A small induction motor needs a shaft that carries its rotor, drives a gear wheel in front and turns a fan behind. Positions are from the motor's flange face, rearwards positive, in mm.

- Wheel: 40 teeth, module 0.8, pressure angle 20°, left-hand helix 20°, shift −0.4; centre distance 21.28, face −20 to −12.
- The drive is 4:1, with up to 0.91 N m at the rotor, in both directions.
- Bearings 12 × 32 × 10 at 8 to 18 and 109 to 119, the rear one against a loose 12 × 18 × 1.2 support ring. A 12 mm lip seal sits at 0 to 5. The front bearing and seal are fitted from the front.
- Rotor core: 15 mm bore, at 28 to 98, fitted from the rear.
- Fan hub: 126 to 141, bore 9.9 with a flat 3.95 off the axis, kept by a 1 mm clip for an 8 mm groove.
- Free length: −24 to 146.
- 30,000 a year.

A 4:1 drive to a 40-tooth wheel needs ten teeth, and their root circle is only 7.15 mm across. That leaves no wall for a bore, so the pinion is cut into the shaft. The shaft is turned from 42CrMo4, hobbed, hardened and ground. A shift of +0.4 keeps the ten teeth from being undercut.

The pinion's tip is 10.75 mm across, so the 12 mm bearing and seal pass over it. Behind it a 7 mm neck, just below the root, lets the hob run out. At 0.91 N m the teeth push with 0.91 / 0.00426 = 214 N, or 229 N with the separating force. At the neck's rear end that gives 229 × 15 / 33.7 = 102 MPa in bending.

A 17 mm collar stops the front bearing on one side and the core on the other. The core's seat is 15.025 mm, a press fit without a key. Behind it the shaft drops to 14.8 mm, so the core slides freely until it reaches its seat. A square edge at the seat's start would stand 0.0125 mm proud of the core's bore all round and shave it. So the seat's last 0.5 mm is a lead-in, from 14.8 up to 15.025 mm, which leaves 69.5 mm of full seat under the 70 mm core. That 14.8 mm length ends in a low shoulder for the rear bearing, and the support ring widens it.

The 10 mm tail has a flat to drive the fan and a groove for its clip.

CAD program (CadQuery, mm):

```python
"""Rotor shaft."""

from math import acos, atan, cos, degrees, pi, radians, sin, tan
import cadquery as cq

EDGE = 0.5
TIGHT = {12: 0.03, 15: 0.025, 83: 0.1}
B6201_BORE, B6201_WIDTH = 12, 10
K5 = 0.005


def polar(r, angle):
    return r * cos(radians(angle)), r * sin(radians(angle))


class Gear:
    def __init__(self, module, teeth, shift, helix, width):
        self.module, self.teeth, self.shift, self.helix, self.width = module, teeth, shift, helix, width
        self.pitch = module * teeth / 2 / cos(radians(helix))
        self.tip = self.pitch + module * (1 + shift)
        self.root = self.tip - 2.25 * module


PRESSURE_ANGLE, BACKLASH = 20, 0.06  # off each gear's teeth: a pair's centres may close by 0.15
PINION_1 = Gear(0.8, 10, 0.4, 20, 9)
WHEEL_1_Z = 45
CASE_L = 65
HOUSING_L = 105
FRONT_BEARING_Z = 8
STACK_Z = 28
STACK_L = 70
ROTOR_BORE = 15
REAR_BEARING_Z = 4
FAN_Z = 126
FAN_H = 15
FAN_BORE = 10
FAN_FLAT = 4
CLIP_GROOVE, CLIP_T, CLIP_Z = 8, 1, FAN_Z + FAN_H + 0.2  # DIN 6799
SUPPORT_T = 1.2
ROTOR_START = WHEEL_1_Z - CASE_L
ROTOR_STEPS = [(2 * PINION_1.tip, ROTOR_START + PINION_1.width), (7, -1), (B6201_BORE + K5, FRONT_BEARING_Z + B6201_WIDTH),
               (17, STACK_Z), (ROTOR_BORE + TIGHT[ROTOR_BORE], STACK_Z + STACK_L), (14.8, HOUSING_L + REAR_BEARING_Z - SUPPORT_T),
               (B6201_BORE + K5, FAN_Z), (FAN_BORE, CLIP_Z + 3)]


def stepped(start, steps):
    """A stepped shaft. A step down of up to 1 mm in diameter is a cone, which leads a pressed part onto its seat."""
    points = [(0, start)]
    for (d, end), (after, _) in zip(steps, steps[1:] + [(0, 0)]):
        lead = EDGE if 0 < d - after <= 2 * EDGE else 0
        points += [(d / 2, start), (d / 2, end - lead)]
        start = end
    points.append((0, start))
    return cq.Workplane("XZ").polyline(points).close().revolve(360, (0, 0), (0, 1))


def rims(part, z):
    """The circular edges that lie at one height, the longest last."""
    edges = part.edges("%CIRCLE").filter(lambda e: abs(e.Center().z - z) < 0.01)
    return sorted(edges.vals(), key=lambda e: e.Length())


def tooth_gaps(gear, z=0):
    """The involute gaps of a helical gear whose face starts at z, with a tooth on +x."""
    slope = tan(radians(PRESSURE_ANGLE))
    pressure = atan(slope / cos(radians(gear.helix)))
    base = gear.pitch * cos(pressure)
    half = (pi / 2 - 2 * gear.shift * slope) / gear.teeth + BACKLASH / 2 / gear.pitch - tan(pressure) + pressure
    radii = [gear.root + 0.4 * gear.module * k for k in range(7)]
    flank = [(r, degrees(half + tan(roll) - roll)) for r in radii for roll in [acos(min(1, base / r))]]
    left, right = [[polar(r, side * a) for r, a in flank] for side in (-1, 1)]
    twist = degrees(gear.width * tan(radians(gear.helix)) / gear.pitch)
    gap = (
        cq.Workplane("XY")
        .moveTo(*left[0])
        .spline(left[1:], includeCurrent=True)
        .threePointArc((radii[-1], 0), right[-1])
        .spline(right[-2::-1], includeCurrent=True)
        .threePointArc((radii[0], 0), left[0])
        .close()
        .twistExtrude(gear.width, twist)
        .translate((0, 0, z))
    )
    return [gap.rotate((0, 0, 0), (0, 0, 1), (k + 0.5) * 360 / gear.teeth) for k in range(gear.teeth)]


def blank(start, steps):
    """A turned blank with a lead-in at both ends and at each step of more than 1 mm in diameter."""
    shaft = stepped(start, steps)
    ends = [end for (d, end), (after, _) in zip(steps, steps[1:] + [(0, 0)]) if abs(d - after) > 2 * EDGE]
    return shaft.newObject([rims(shaft, z)[-1] for z in [start] + ends]).chamfer(EDGE)


def make_ring(bore, outside, width):
    return cq.Workplane("XY").circle(outside / 2).circle(bore / 2).extrude(width)


shaft = blank(ROTOR_START, ROTOR_STEPS)
for gap in tooth_gaps(PINION_1, ROTOR_START):
    shaft = shaft.cut(gap)
shaft = shaft.cut(make_ring(CLIP_GROOVE, FAN_BORE, CLIP_T + 0.05).translate((0, 0, CLIP_Z)))
shaft = shaft.cut(
    cq.Workplane("XY", origin=(FAN_FLAT, 0, FAN_Z)).box(FAN_BORE, FAN_BORE, 2 * FAN_H, centered=(False, True, False))
)

result = shaft
```
